Close the gear case of a robot vacuum's side brush and carry its motor on top. There are two in each robot, 200,000 a year.

The datum is the motor's axis and the case's rim. Three gear shafts stand at (0, 13.5), (13.5, 13.5) and (13.5, 0) mm. The case follows these and the motor's axis at a radius of 12.4 mm, with 1.5 mm walls. Three screws of 2.6 mm come down at (6.75, −16), (−16, 6.75) and (24.8, 24.8).

The gears lie below the rim, with their upper faces at 0.4, 3.2 and 6.0 mm in the order given. They need a little end play. Their 2 mm steel pins are fixed in the case and end 1.4 mm above the rim, 0.3 mm below it and 3.3 mm below it.

The motor has a 6.4 mm boss and two M2 threads 17 mm apart. The brush can stall at 0.2 N m. Keep grease in and hair out.

Pins that lean under load spoil the mesh, so the lid must hold their free ends. I mould it in 30 % glass-filled nylon as a 1.5 mm plate with three ears for the screws.

Three posts, 4.8 mm across, reach down to 0.15 mm above each gear. They set the end play and hold the pins close to the teeth. The first pin ends above the rim, so its hole goes right through the plate.

Case and lid are two mouldings that shrink a little differently. Three round holes might not go over three fixed pins. Only the middle pin has a round hole, 2.05 mm, and it locates the lid. The outer two stand in slots 0.4 mm longer than wide that point toward it.

A tapered lip, 1.5 mm high, guides the lid into the case and blocks the joint. It is left out where a gear runs near. The motor's boss centres in a 6.5 mm hole, and its screws go in from below before the lid is fitted.

The model, in CadQuery:

```python
"""Brush lid. Heights count from the underside of the case's floor: the case's rim lies at z = 15.5. The motor's axis is the z axis."""

import math
import cadquery as cq

DRAFT = 0.6  # degrees
SLOPE = math.tan(math.radians(DRAFT))
SIDES = (1, -1)  # left, right
CLEAR = 3
MODULE = 0.6
PINION_Z = 12
WHEEL_Z = 33
CENTRES = MODULE * (PINION_Z + WHEEL_Z) / 2
FACE = 2.5
PLANES = (1.9, 7, 9.8, 12.6)  # underside of each stage, from the output up
CASE_WALL, CASE_R, CASE_Z = 1.5, 12.3, 15.5
PIN_D = 2
PIN_BOSS = 4.8
LID_FLOOR = 15.9
PIN_SLOT = 0.4  # a slot for a pin is this much longer than wide
LID_LIP = (1.3, 1.5)  # width, height
CAN_SCREW = 8.5
BRUSH_SCREWS = [(6.75, -16), (-16, 6.75), (24.8, 24.8)]
GEAR_HEADS = [PLANES[k] + FACE + 0.15 for k in (3, 2, 1)]
PIN_SLIP = PIN_D + 0.05


def polar(r, angle, at=(0, 0)):
    return (at[0] + r * math.cos(math.radians(angle)), at[1] + r * math.sin(math.radians(angle)))


def brush_outline(z, inset=0):
    """The outline of a band round the four gears, on a workplane at z."""
    return (
        cq.Workplane("XY", origin=(CENTRES / 2, CENTRES / 2, z))
        .rect(CENTRES, CENTRES)
        .offset2D(CASE_R - inset)
    )


def brush_ear(x, y):
    """A band round a screw and a larger circle halfway to the lid's middle."""
    a, ra = (x, y), 3.2
    b, rb = ((x + CENTRES / 2) / 2, (y + CENTRES / 2) / 2), 5
    way = math.degrees(math.atan2(b[1] - a[1], b[0] - a[0]))
    lean = math.degrees(math.acos((ra - rb) / math.dist(a, b)))
    return (
        cq.Workplane("XY", origin=(0, 0, CASE_Z))
        .moveTo(*polar(ra, way + lean, a))
        .threePointArc(polar(ra, way + 180, a), polar(ra, way - lean, a))
        .lineTo(*polar(rb, way - lean, b))
        .threePointArc(polar(rb, way, b), polar(rb, way + lean, b))
        .close()
        .extrude(CASE_WALL)
    )


def turned(profile, arc=360):
    """A profile of (radius, height) revolved about the z axis."""
    return cq.Workplane("XZ").polyline(profile).close().revolve(arc, (0, 0, 0), (0, 1, 0))


def slotted(profile, turn):
    """A turned hole, drawn out into a slot that points at an angle."""
    wall = profile[1:-1]
    slot = (
        cq.Workplane("YZ")
        .polyline(wall + [(-r, z) for r, z in reversed(wall)])
        .close()
        .extrude(PIN_SLOT / 2, both=True)
    )
    for s in SIDES:
        end = turned(profile, 180).rotate((0, 0, 0), (0, 0, 1), -90 * s)
        slot = slot.union(end.translate((s * PIN_SLOT / 2, 0, 0)))
    return slot.rotate((0, 0, 0), (0, 0, 1), turn)


def pin_post(end):
    """A post that sets a gear's height, narrowing by the draft."""
    top = CASE_Z + 0.5
    r = PIN_BOSS / 2
    return turned([(0, top), (r, top), (r - SLOPE * (top - end), end), (0, end)])


def pin_seat(end, floor):
    """The profile of a pin's seat, with a lead-in."""
    land = end + 0.5  # the hole is drafted beyond its seat
    fit = PIN_SLIP / 2
    flare = fit + SLOPE * (land - end)
    return [(0, floor), (fit, floor), (fit, land), (flare, end + 0.4), (flare + 0.5, end - 0.1), (0, end - 0.1)]


# plate and ears
lid = brush_outline(CASE_Z, -0.1).extrude(CASE_WALL)
for x, y in BRUSH_SCREWS:
    lid = lid.union(brush_ear(x, y))

# A tapered lip that locates the lid in its case; it is left out in the gap, where a gear runs near.
width, height = LID_LIP
gap = (
    cq.Workplane("XY", origin=(0, 0, CASE_Z - 2 * height))
    .moveTo(-30, -3)
    .lineTo(CENTRES + 1, -3)
    .lineTo(CENTRES + 1, 30)
    .lineTo(-30, 30)
    .close()
    .extrude(2 * height + 1)
)
lip = (
    brush_outline(CASE_Z, CASE_WALL)
    .extrude(-height, taper=8)
    .cut(brush_outline(CASE_Z - 2 * height, CASE_WALL + width).extrude(2 * height + 1))
    .cut(gap)
)
lid = lid.union(lip)

# The middle pin locates the lid; the outer two go into slots, which take up the two mouldings' shrinkage. The first goes right through.
first, middle, last = GEAR_HEADS
for at, end, seat in [
    ((0, CENTRES, 0), first, slotted(pin_seat(first, CASE_Z + CASE_WALL + 1), 0)),
    ((CENTRES, CENTRES, 0), middle, turned(pin_seat(middle, LID_FLOOR))),
    ((CENTRES, 0, 0), last, slotted(pin_seat(last, LID_FLOOR), 90)),
]:
    lid = lid.union(pin_post(end).translate(at)).cut(seat.translate(at))

# motor seat and screws
top = cq.Workplane("XY", origin=(0, 0, CASE_Z + CASE_WALL))
lid = lid.copyWorkplane(top).pushPoints([(0, 0)]).hole(6.4 + 0.1)
lid = lid.copyWorkplane(top).pushPoints([(CAN_SCREW, 0), (-CAN_SCREW, 0)]).hole(2 + 0.3)
lid = lid.copyWorkplane(top).pushPoints(BRUSH_SCREWS).hole(CLEAR)

result = lid
```
